A tailless drone needs vertical area at its wing tips to fly straight. This part closes the left wing, left as seen from ahead, and provides it. Datum: the nose of the wing's end section.
- End section: chord 295, crest 32 above, flat belly 15 below the chord plane. The skins are 0.75 thick and stop 207 behind the nose; inside they are free for 14 mm.
- The elevon's hinge line lies in the chord plane, crosses the end 214 behind the nose and runs 7° aft going outward. The elevon ends 17 short of the wing's end. It has a round nose of radius 14 and reaches 80 aft.
- Its 4 mm hinge pin sticks out 15 and must be held here.
- At least 0.04 m² of fin below the wing, no lower than 316 and no further out than 70.
- 25 N of side air load; a thumb's 50 N anywhere.
- Rain must run out.
- 30 a year.

Wing end, bend and fin make one hollow, doubly curved body with a hinge seat. Thirty a year don't pay for a mould, so I print it in nylon powder and paint it.

The wing's section runs on, turns down round a 21 mm bend and ends 241 below the chord plane. The chord shrinks from about 283 to 165, which gives 0.05 m².

A thumb sets the wall. 50 N on a panel some 220 wide gives roughly 28 N/mm² at 1.8 mm. At 1.2 it would be 63, more than the nylon's 48 or so.

A 12 mm spigot fits inside the skins with a 0.15 glue line. It is open inward, so the powder comes out. Behind the skins a fixed piece of trailing edge reaches in to 1 mm from the elevon and carries a 4.2 hole, 14 deep, for the pin. A 5 mm hole at the foot drains the fin.

The part in build123d (millimetres):

```python
"""Left tip, drawn as the right one and mirrored at the end.

X runs along the span from the aircraft's middle, Y aft, Z up from the chord plane.
The brief's datum, the nose of the wing's end section, lies at (-2030, 111, 0).
"""

import functools
import math
from build123d import *

def sin(degrees):
    return math.sin(math.radians(degrees))


def cos(degrees):
    return math.cos(math.radians(degrees))


def tan(degrees):
    return math.tan(math.radians(degrees))


SEAM = 0.15
ROOT_X = 190
PANEL_END = 2030
ROOT_LE, ROOT_CHORD, LE_SWEEP, TE_SWEEP = -280, 460, 12, 7
ROOT_CREST, TIP_CREST, BELLY, PEAK = 51, 32, 15, 0.3  # the section is flat below; its crest lies at this share of the chord
SKIN, WING_BOND = 0.75, 0.15
ELEVON_CHORD = 80
ELEVON_R = 14
ELEVON_LENGTH = 890
ELEVON_GAP = 1
SKIN_LIP, REAR_SPAR_AT = 7, 16  # ahead of the hinge line
ROOT_BLOCK, MID_BLOCK, TENON = 30, 24, (14, 12)
HINGE_PIN_D = 4
ELEVON_START = MID_BLOCK / 2 + ELEVON_GAP  # from the middle hinge
MID_HINGE = ROOT_BLOCK + ELEVON_GAP + ELEVON_LENGTH + ELEVON_START
TIP_HINGE = MID_HINGE + ELEVON_START + ELEVON_LENGTH + ELEVON_GAP
TIP_PIVOT, TIP_BEND, TIP_WALL, TIP_SPIGOT = 2068, 21, 1.8, 12
TIP_TURN = [(22.5, 2, 28, 15, 13.5), (45, 4, 21, 15, 11.5), (67.5, 7, 13, 14, 9.5), (90, 12, 9, 12, 8)]  # angle, setback of the nose, crest, belly, half the depth at the tail
FIN_DROP, FIN_LE, FIN_CHORD, FIN_SECTION = 241, 315, 165, (6.5, 8, 5.5)


def block(x0, x1, y0, y1, z0, z1):
    return Solid.make_box(x1 - x0, y1 - y0, z1 - z0, Plane((x0, y0, z0)))


def rod(d, a, b):
    way = Vector(b) - Vector(a)
    return Solid.make_cylinder(d / 2, way.length, Plane(a, z_dir=way))


def outline(curves):
    """A face from lines (two points) and Bezier curves (four); the gaps between them are closed straight."""
    edges = []
    for curve, following in zip(curves, curves[1:] + curves[:1]):
        edges.append(Edge.make_line(*curve) if len(curve) == 2 else Edge.make_bezier(*curve))
        if math.dist(curve[-1], following[0]) > 1e-6:
            edges.append(Edge.make_line(curve[-1], following[0]))
    return Face(Wire(edges))


HINGE = Pos(ROOT_X, ROOT_LE + ROOT_CHORD - ELEVON_CHORD / cos(TE_SWEEP), 0) * Rot(0, 0, TE_SWEEP)  # in the wing: X along the elevons' hinge
WING_TAIL = (ELEVON_CHORD + SKIN_LIP) / cos(TE_SWEEP)  # of the chord, behind the skins
ELEVON_TAPER = math.degrees(math.asin((ELEVON_R - 0.55) / ELEVON_CHORD))


def leading_edge(x):
    return ROOT_LE + (x - ROOT_X) * tan(LE_SWEEP)


def chord_at(x):
    return ROOT_CHORD - (x - ROOT_X) * (tan(LE_SWEEP) - tan(TE_SWEEP))


def crest_at(x):
    return ROOT_CREST + (TIP_CREST - ROOT_CREST) * (x - ROOT_X) / (PANEL_END - ROOT_X)


def foil(nose, chord, crest, belly, rear, tail, wall=0):
    """The curves of a section, or of the face that lies wall inside it: over the back to the nose, then along the belly."""
    peak, back, top, low, edge = nose + PEAK * chord, nose + chord - tail, crest - wall, wall - belly, rear - wall
    flat = nose + 0.18 * chord
    return [[(back, edge), (0.7 * back + 0.3 * peak, (2 * edge + top) / 3), (0.4 * back + 0.6 * peak, top), (peak, top)],
            [(peak, top), (nose + 0.12 * chord, top), (nose + wall, 0.5 * top), (nose + wall, 0)],
            [(nose + wall, 0), (nose + wall, 0.6 * low), (nose + 0.06 * chord, low), (flat, low)],
            [(flat, low), (back, -edge)]]


def whole_foil(nose, chord, crest, belly, rear, tail, wall=0):
    """A section with its trailing wedge; a room ends where the wedge gets too thin."""
    end, half = (nose + chord - 0.4 * tail, 0.4 * rear + 0.3 - wall) if wall else (nose + chord, 0.5)
    return outline(foil(nose, chord, crest, belly, rear, tail, wall) + [[(end, -half), (end, half)]])


def wing_section(x):
    return leading_edge(x), chord_at(x), crest_at(x), BELLY, BELLY, WING_TAIL


def wing_loft(start, end, wall=0):
    return Solid.make_loft([(Plane.YZ.offset(x) * whole_foil(*wing_section(x), wall)).outer_wire() for x in (start, end)], ruled=True)


def elevon_section(wall=0, end=ELEVON_CHORD):
    """Round about the hinge and tapering aft."""
    r = ELEVON_R - wall
    end = min(end, r / sin(ELEVON_TAPER) - 0.1)
    y, z, edge = r * sin(ELEVON_TAPER), r * cos(ELEVON_TAPER), (r - end * sin(ELEVON_TAPER)) / cos(ELEVON_TAPER)
    with BuildSketch() as section:
        with BuildLine():
            ThreePointArc((y, z), (-r, 0), (y, -z))
            Polyline((y, -z), (end, -edge), (end, edge), (y, z))
        make_face()
    return section.sketch


def hinge_wedge(start, end, tenon=None):
    """A fixed length of trailing edge, along the hinge, that reaches between the skins to 16 ahead of the hinge line."""
    with BuildPart() as wedge:
        with BuildSketch(Plane.YZ.offset(start)):
            add(elevon_section())
            with Locations((-REAR_SPAR_AT + 0.1, 0)):
                Rectangle(REAR_SPAR_AT, 2 * (BELLY - SKIN - 0.4), align=(Align.MIN, Align.CENTER))
        extrude(amount=end - start)
        if tenon is not None:
            with Locations((tenon, -REAR_SPAR_AT - 3, 0)):
                Box(TENON[0], 8, TENON[1])
    return wedge.part


def tip_body(start, wall=0):
    """The end of the wing, the bend and the fin, or the room in them."""
    def turned(angle, setback, crest, belly, rear):
        plane = Plane((TIP_PIVOT + TIP_BEND * sin(angle), 0, TIP_BEND * (cos(angle) - 1)), x_dir=(0, 1, 0), z_dir=(cos(angle), 0, -sin(angle)))
        nose, chord = leading_edge(TIP_PIVOT) + setback, chord_at(TIP_PIVOT) - 0.7 * setback
        return (plane * whole_foil(nose, chord, crest, belly, rear, WING_TAIL, wall)).outer_wire()

    bend = [turned(0, 0, crest_at(TIP_PIVOT), BELLY, BELLY), *(turned(*row) for row in TIP_TURN)]
    foot = Plane((TIP_PIVOT + TIP_BEND, 0, wall - FIN_DROP), x_dir=(0, 1, 0), z_dir=(0, 0, -1)) * whole_foil(FIN_LE, FIN_CHORD, *FIN_SECTION, 0.3 * FIN_CHORD, wall)
    return wing_loft(start, TIP_PIVOT, wall).fuse(Solid.make_loft(bend), Solid.make_loft([bend[-1], foot.outer_wire()], ruled=True))


def spigot(x, length, wall, short):
    """The wing's section, carried inboard along the hinge; it ends short of the hinge line."""
    section = Plane.YZ.offset(x) * whole_foil(*wing_section(x), wall)
    return Solid.extrude(section, (-length, -length * tan(TE_SWEEP), 0)) & (HINGE * block(1700, 2000, -400, -short, -50, 50))


@functools.cache
def make_right_tip():
    face, inset = PANEL_END + SEAM, SKIN + WING_BOND
    with BuildPart() as tip:
        add(tip_body(face))
        add(spigot(face, TIP_SPIGOT, inset, 25))  # into the skins
        add((HINGE * hinge_wedge(TIP_HINGE, TIP_HINGE + 40)) & block(1900, face, 0, 600, -50, 50))
        add(tip_body(face + 5, TIP_WALL), mode=Mode.SUBTRACT)
        add(spigot(face + 6, TIP_SPIGOT + 7, inset + TIP_WALL, 27), mode=Mode.SUBTRACT)
        add(HINGE * rod(HINGE_PIN_D + 0.2, (TIP_HINGE, 0, 0), (TIP_HINGE + 14, 0, 0)), mode=Mode.SUBTRACT)
        with Locations((TIP_PIVOT + TIP_BEND - 1, FIN_LE + PEAK * FIN_CHORD, -FIN_DROP)):
            Cylinder(2.5, 8, mode=Mode.SUBTRACT)  # drain
    return tip.part


piece = make_right_tip()
about = Plane.YZ

with BuildPart() as other:
    add(mirror(piece, about, mode=Mode.PRIVATE))

result = other.part
```
